This is the front wall of an electronics box, 200 mm high, where therapists plug in the leg cables and reach the stop switch; five a year. From the middle of its lower edge, as (across, up) in mm, it carries four M16 sockets at (−80 and −40, 39 and 115), an M16 reset button at (−10, 174), a switch box with M4 screws at (42, 100 and 156) and its cable between them, and an M4 cable clamp at (56, 50). M5 screws, 13 mm behind the front, go down into the box below at ±215 and come down from the lid at ±238; end walls wrap round and fix with M4 screws at (±243, 35 and 165). The lower screws must be tightened from above before the lid goes on, and the deck is 508 mm wide.

A wall that must also screw to a deck, a lid and two ends needs flanges, so I fold it as a channel from 2 mm 5052-H32. This alloy takes the 2 mm inside bend radius, and the laser cuts every opening in the same run.

The panel is 508 mm wide, as the deck is, with 20 mm lips at top and bottom. Sheet of 2 mm is too thin for good threads, so the lid, the end walls and the cable clamp screw into press nuts, in 6.4 mm seats for M5 and 5.4 mm for M4.

The lower screws sit at ±215 and the lid screws at ±238. Above each lower screw the top lip has an 8 mm hole, through which a driver goes straight down. Sockets and reset button get 16.3 mm holes for their M16 bodies, and the switch's cable a 14 mm hole.

CAD program (CadQuery, mm):

```python
"""Upper front panel. x runs into the box from the front face, y up from the lower edge, and z across from the middle, to the right as seen from the front."""

import cadquery as cq

RIGHT, LEFT = -1, 1
SIDES = (RIGHT, LEFT)
CLEAR = {3: 3.4, 4: 4.5, 5: 5.5, 6: 6.6, 8: 9}
NUT_SEAT = {3: 4.2, 4: 5.4, 5: 6.4}  # holes for press nuts in sheet
BOX_W = 512
BOX_H = 200
SHEET = 2
BEND = SHEET  # inside radius
BOX_LIP = 20
BOX_BOLT_X, BOX_BOLT_Y, END_BOLT_X, END_BOLTS = (238, 215, 238), 13, 243, (35, 165)  # floor, shelf and lid: staggered, so that a driver reaches each through the lip above
DRIVER_HOLE = 8
SOCKETS, SOCKET_D = [(x, z) for z in (115, 39) for x in (-80, -40)], 16
STOP_BOX = (42, 128, 38, 80, 42)
PANEL_SADDLE = (56, 50)
RESET_BUTTON = (-10, 174)


def holes(plane, spots, d, origin=(0, 0, 0)):
    """Plain holes, none of them threaded."""
    return cq.Workplane(plane, origin=origin).pushPoints(spots).circle(d / 2).extrude(-SHEET)


def panel_holes(spots, d):
    return holes("ZY", spots, d)


def lower_lip_holes(x, d):
    return holes("XZ", [(BOX_BOLT_Y, s * x) for s in SIDES], d)


def upper_lip_holes(x, d):
    return holes("ZX", [(s * x, BOX_BOLT_Y) for s in SIDES], d, origin=(0, BOX_H, 0))


def case_bolts(x, z, width, height, depth):
    return [(x, z + s * (height / 2 - 12)) for s in SIDES]


def panel():
    width = BOX_W - 2 * SHEET
    inside = (
        cq.Workplane("XY", origin=(SHEET, SHEET, 0))
        .box(BOX_LIP - SHEET, BOX_H - 2 * SHEET, width, centered=(False, False, True))
        .edges("|Z and <X")
        .fillet(BEND)
    )
    return (
        cq.Workplane("XY")
        .box(BOX_LIP, BOX_H, width, centered=(False, False, True))
        .edges("|Z and <X")
        .fillet(BEND + SHEET)
        .cut(inside)
    )


def box_panel(storey):
    foot, top = BOX_BOLT_X[storey:storey + 2]
    return (
        panel()
        .cut(panel_holes([(s * END_BOLT_X, z) for s in SIDES for z in END_BOLTS], NUT_SEAT[4]))
        .cut(lower_lip_holes(foot, 6.2))
        .cut(upper_lip_holes(foot, DRIVER_HOLE))
        .cut(upper_lip_holes(top, NUT_SEAT[5]))
    )


def make_upper_front_panel():
    return (
        box_panel(1)
        .cut(panel_holes([*SOCKETS, RESET_BUTTON], SOCKET_D + 0.3))
        .cut(panel_holes(case_bolts(*STOP_BOX), CLEAR[4]))
        .cut(panel_holes([STOP_BOX[:2]], 14))
        .cut(panel_holes([PANEL_SADDLE], NUT_SEAT[4]))
    )


result = make_upper_front_panel()
```
